Background: each aileron is built as two short lengths, side by side on one torque tube. Every length has an upper and a lower skin. With two ailerons, that makes eight skins an aircraft and 16 a year.

Use the hinge axis as datum.

- Each skin fits between metal end plates 446 mm apart.
- The trailing edge is 150 mm aft.
- The nose turns under fixed wing skins, which leave a radius of 26.3 mm.
- A 19.05 mm tube lies on the axis. Three light ribs inside support the skins.
- Travel is ±20°.
- One length may have to carry the servo's full 25 N m in torsion.
- The surface meets air at 35 m/s, rain, and -10 to +40 °C.
- Upper and lower skins should be interchangeable.

Making the aileron symmetrical about its hinge plane lets one shape serve as upper and lower skin, left and right. One male tool then makes all eight. They are vacuum-formed in ABS, trimmed and painted.

The nose is a quarter round of 24 mm radius, which leaves 2.3 mm under the fixed skins at every angle. A straight flank runs from it to the trailing edge. The open half-section lifts easily off the tool.

The wall is 1.5 mm. Two skins bonded together enclose about 4,400 mm². At 25 N m the shear stress is 25,000 / (2 × 4,400 × 1.5) = 1.9 MPa, which is low for ABS.

The skin is 445.8 mm long, so each end plate has 0.1 mm for glue. Its edges stop just short of the middle plane and leave a 0.15 mm bond line between the halves.

CAD program (FreeCAD, mm):

```python
"""Aileron shell."""

import math
import FreeCAD as App
import Part
from FreeCAD import Vector

GLUE, BUTT = 0.1, 0.15                        # bond lines: on a face, and between trimmed edges
TAIL_SKIN = 1.5
FLAP_CHORD = 150
FLAP_APEX = 156
FLAP_NOSE = 24
FLAP_LENGTH = {"aileron": 446, "rudder": 286, "elevator": 1400}


def trim(shape, y=(-5000, 5000), z=(-5000, 5000)):
    return shape.common(Part.makeBox(10000, y[1] - y[0], z[1] - z[0], Vector(-5000, y[0], z[0])))


def flap_face(x, inset=0):
    radius, lean = FLAP_NOSE - inset, FLAP_NOSE / FLAP_APEX
    touch_y, touch_z = radius * lean, radius * math.sqrt(1 - lean ** 2)
    top, bottom = Vector(x, touch_y, touch_z), Vector(x, touch_y, -touch_z)
    apex = Vector(x, radius / lean, 0)
    return Part.Face(Part.Wire([
        Part.Arc(top, Vector(x, -radius, 0), bottom).toShape(),
        Part.LineSegment(bottom, apex).toShape(),
        Part.LineSegment(apex, top).toShape(),
    ]))


surface = "aileron"

half = FLAP_LENGTH[surface] / 2 - GLUE
span = Vector(2 * half, 0, 0)
part = flap_face(-half).extrude(span).cut(flap_face(-half, TAIL_SKIN).extrude(span))
part = trim(part, y=(-FLAP_CHORD, FLAP_CHORD), z=(BUTT / 2, FLAP_CHORD))

result = part.removeSplitter()
Part.show(result)
```
